- One of two folding blades on a quadcopter rotor that turns anticlockwise seen from above.
- Datum: the blade's pivot, x outward, z = 0 on top of the motor bell. The shaft is at x = −5.2; the other blade's pivot is at x = −10.4.
- Pivot: shoulder screw, 2.7 mm shoulder, 2.15 mm under its head; the blade must swing freely on it.
- The bell is 18 mm across; a folding blade sweeps over it, up to 131° from straight out.
- Rotor diameter: at most 125 mm.
- Lift per blade: 0.26 N at 9,000 rpm, 0.73 N at 15,000. Spin pulls a blade of about 0.9 g outward with some 70 N at top speed.
- Owners replace blades themselves, and must tell this hand from its mirror image.
- Outdoors, with knocks against grass and walls. 400,000 a year.

Spin, not lift, loads the root. Beside the 2.9 mm bore the 6.4 mm hub keeps 3.5 x 2 = 7 mm², so 70 N make about 10 MPa. Glass-filled nylon carries that easily and stays stiff in a thin section.

The hub is 2 mm thick, 0.15 mm less than the shoulder, so the tightened screw never clamps it. Out to x = 10.5 the whole blade stays above z = 0 and clears the bell when it folds. Further out the trailing edge drops below.

The tip lies at 56 mm, which makes a 122 mm rotor. The blade is widest near x = 23: 14.4 mm seen from above, a chord of 15.1 mm. Between 34 and 46 mm the twist gives about 57 mm of pitch a turn.

The section has a 0.3 mm nose radius and a 0.35 mm trailing edge. Away from both edges it never falls below 0.8 mm, so that the mould fills. Two ribs, 0.2 mm high, on the upper face near the root mark the hand by eye and by fingernail.

The model, in CadQuery:

```python
"""Anticlockwise blade."""

import cadquery as cq

BLADE = [(1.6, 2.3, 1.1, -2.3, 0.9, 1.6), (4, 3.3, 1.3, -3.2, 0.7, 1.6), (7, 4.5, 1.8, -4.5, 0.7, 1.5), (10.5, 5.4, 2.3, -6, 0.5, 1.4), (14, 5.8, 2.6, -7.2, -0.4, 1.35),
         (18, 5.9, 2.7, -8, -1.4, 1.3), (23, 5.9, 2.4, -8.5, -2, 1.25), (28, 5.8, 1.8, -8.5, -2.1, 1.2), (34, 5.3, 1, -8.1, -2.1, 1.15), (40, 4.8, 0.3, -7.2, -2.1, 1.1),
         (46, 4.1, -0.3, -5.9, -2.1, 1), (50.5, 3.6, -0.8, -4.5, -2.1, 1), (54, 3.1, -1.1, -3.2, -2.1, 0.95), (56, 2.2, -1.4, -2.1, -2.1, 0.9)]
BLADE_NOSE, BLADE_LAND, BLADE_CAMBER = 0.3, 0.35, 0.035  # radius of the leading edge, thickness of the trailing edge
BLADE_STATIONS, BLADE_FULLNESS = [0, 0.12, 0.35, 0.62, 0.82, 0.92, 1], [0, 0.65, 1, 0.8, 0.35, 0, 0]  # along the chord
BLADE_WEB = 0.8  # the least thickness between its edges, so that the mould fills
HAND_MARKS, HAND_MARK = (6.6, 8.4), (0.8, 2.2, 0.2)
BLADE_HUB = 6.4
BLADE_HUB_T = 2
BLADE_BORE = 2.9


def hand_marks():
    width, length, _ = HAND_MARK
    return cq.Workplane("XY").pushPoints([(at, 0) for at in HAND_MARKS]).rect(width, length)


def blade_points(row, share):
    """Along a blade's section, from behind its round nose: on its camber line (share 0), its upper face (1) or its lower face (-1)."""
    x, lead, lead_z, trail, trail_z, thick = row
    points = []
    for u, full in zip(BLADE_STATIONS, BLADE_FULLNESS):
        camber = lead_z + (trail_z - lead_z) * u + 4 * BLADE_CAMBER * (lead - trail) * u * (1 - u) * min(x / 18, 1)
        depth = {0: 2 * BLADE_NOSE, 1: BLADE_LAND}.get(u, BLADE_WEB + (thick - BLADE_WEB) * full)
        points.append(cq.Vector(x, (lead - BLADE_NOSE) * (1 - u) + trail * u, camber + share * depth / 2))
    return points


def blade_section(row):
    upper, lower = blade_points(row, 1), blade_points(row, -1)
    return cq.Wire.assembleEdges([
        cq.Edge.makeSpline(upper, parameters=BLADE_STATIONS),
        cq.Edge.makeLine(upper[-1], lower[-1]),
        cq.Edge.makeSpline(lower, parameters=BLADE_STATIONS),
        cq.Edge.makeThreePointArc(lower[0], cq.Vector(*row[:3]), upper[0]),
    ])


def plain_blade():
    """Pivot at the origin, z = 0 under its hub, the leading edge toward +y."""
    hub = cq.Workplane("XY").circle(BLADE_HUB / 2).extrude(BLADE_HUB_T)
    bore = cq.Workplane("XY").circle(BLADE_BORE / 2).extrude(1.5 * BLADE_HUB_T, both=True)
    return cq.Workplane(obj=cq.Solid.makeLoft([blade_section(row) for row in BLADE])).union(hub).cut(bore)


blade = plain_blade()
marks = hand_marks().extrude(2 * BLADE_HUB_T).intersect(blade.translate((0, 0, HAND_MARK[2])))

result = blade.union(marks)
```
